- Front door of a 300 mm square IP65 box, carrying the controls. Positions are (x, height) from the door's centre; depths run back from its front face.
- Seal: a 6 mm foam ring on the door's inner face, 241 to 257 mm square, squeezed by a third against a lip at depth 6. The box's frame lies at depth 20.
- Hinges: 4 mm pins, 4.3 mm over their ridges, at x = -140.8, depth 9, driven in from above and below with the door in place. The fixed leaf has a wall 10.3 mm inward of the pin. Opening: 120 degrees or more.
- Two pushbuttons at (±30, 50), in finished holes of 22.4 mm.
- Lock at (105, 0): 22 mm barrel with flats 20 mm apart, left and right.
- Handle at (67.5, -60): 10.1 mm spindle, and four 2.9 mm screws at ±24 mm.
- One lock holds the whole free edge.
- Brake radius: 1.5 mm inside. Quantity: 2,000 a year.

The seal sets the sheet. The lip lies 6 mm behind the front face and the squeezed foam takes 4 mm, which leaves 2 mm of steel.

The door is a 295 mm square tray, 2.5 mm inside the box's outline all round. Its edges turn back 16 mm to stiffen it, since the corners lie far from the single lock. As the door opens, the outer corner of the hinge-side edge swings at √(6.7² + 7²) = 9.7 mm from the pin, and clears the leaf's wall by 0.6 mm before paint.

It is laser-cut, bent four times at 1.5 mm radius, welded and dressed at the corners, then powder coated. Corner reliefs of 3.5 mm keep the bends from tearing into each other.

Button holes are cut at 22.56 mm, because 0.08 mm of powder on the wall brings them to 22.4 mm. The lock's hole has flats 20.4 mm apart, so the key can't turn its barrel. Holes of 4.8 mm through the top and bottom edges let the hinge pins in.

CAD program (OpenSCAD, mm):

```openscad
// Door.

$fn = 96;

SIZE = 300;
BEND = 1.5;
COAT = 0.08;
HALF = SIZE / 2;
DOOR = 295;
DOOR_DEPTH = 16;
DOOR_SHEET = 2;
HINGE_X = -140.8;
HINGE_Y = 9;
BUTTONS = [[-30, 200], [30, 200]];
LOCK = [105, HALF];
HANDLE = [67.5, 90];
BARREL_HOLE = 22.4 + 2 * COAT;
LOCK_FLATS = 20;
SPINDLE = 10;
HANDLE_SCREWS = [for (x = [-24, 24], y = [-24, 24]) [x, y]];
CLEAR = 3.2;

edge = DOOR / 2;
corner = DOOR_SHEET + BEND;
eps = 0.01;

// A square block from y0 to y1, its four edges at y0 rounded by r.
module rounded_block(w, y0, y1, r) {
    module profile() {
        hull() {
            for (x = [-1, 1])
                translate([x * (w / 2 - r), y0 + r]) circle(r);
            translate([-w / 2, y0 + r]) square([w, y1 - y0 - r]);
        }
    }
    intersection() {
        linear_extrude(w, center = true) profile();
        rotate([0, 90, 0]) linear_extrude(w, center = true) profile();
    }
}

// Cuts the four corners of a folded panel back from the front.
module notches(x0, x1, z0, z1, depth) {
    for (i = [0, 1], j = [0, 1])
        mirror([i, 0, 0]) mirror([0, 0, j])
            translate([x0, -eps, z0])
                cube([x1 - x0, depth + eps, z1 - z0]);
}

// Extrudes an outline, drawn in x and z, through the front sheet.
module through_sheet() {
    translate([0, DOOR_SHEET + eps, 0])
        rotate([90, 0, 0])
            linear_extrude(DOOR_SHEET + 2 * eps) children();
}

difference() {
    rounded_block(DOOR, 0, DOOR_DEPTH, corner);
    rounded_block(DOOR - 2 * DOOR_SHEET, DOOR_SHEET, DOOR_DEPTH + eps, BEND);

    notches(edge - corner, edge + eps, edge - corner, edge + eps, corner);  // bend reliefs
    notches(edge - DOOR_SHEET - 0.2, edge - DOOR_SHEET, edge - corner, edge + eps, DOOR_DEPTH + eps);

    through_sheet() {
        for (b = BUTTONS)
            translate([b[0], b[1] - HALF]) circle(d = BARREL_HOLE);

        translate([LOCK[0], LOCK[1] - HALF])
            intersection() {
                circle(d = BARREL_HOLE);
                square([LOCK_FLATS + 0.4, BARREL_HOLE + 1], center = true);
            }

        translate([HANDLE[0], HANDLE[1] - HALF]) {
            circle(SPINDLE / 2 + 0.5);
            for (s = HANDLE_SCREWS)
                translate(s) circle(CLEAR / 2 + 0.1);
        }
    }

    // the hinge pins are driven through these
    translate([HINGE_X, HINGE_Y, 0])
        cylinder(d = 4.8, h = DOOR + 2 * eps, center = true);
}
```
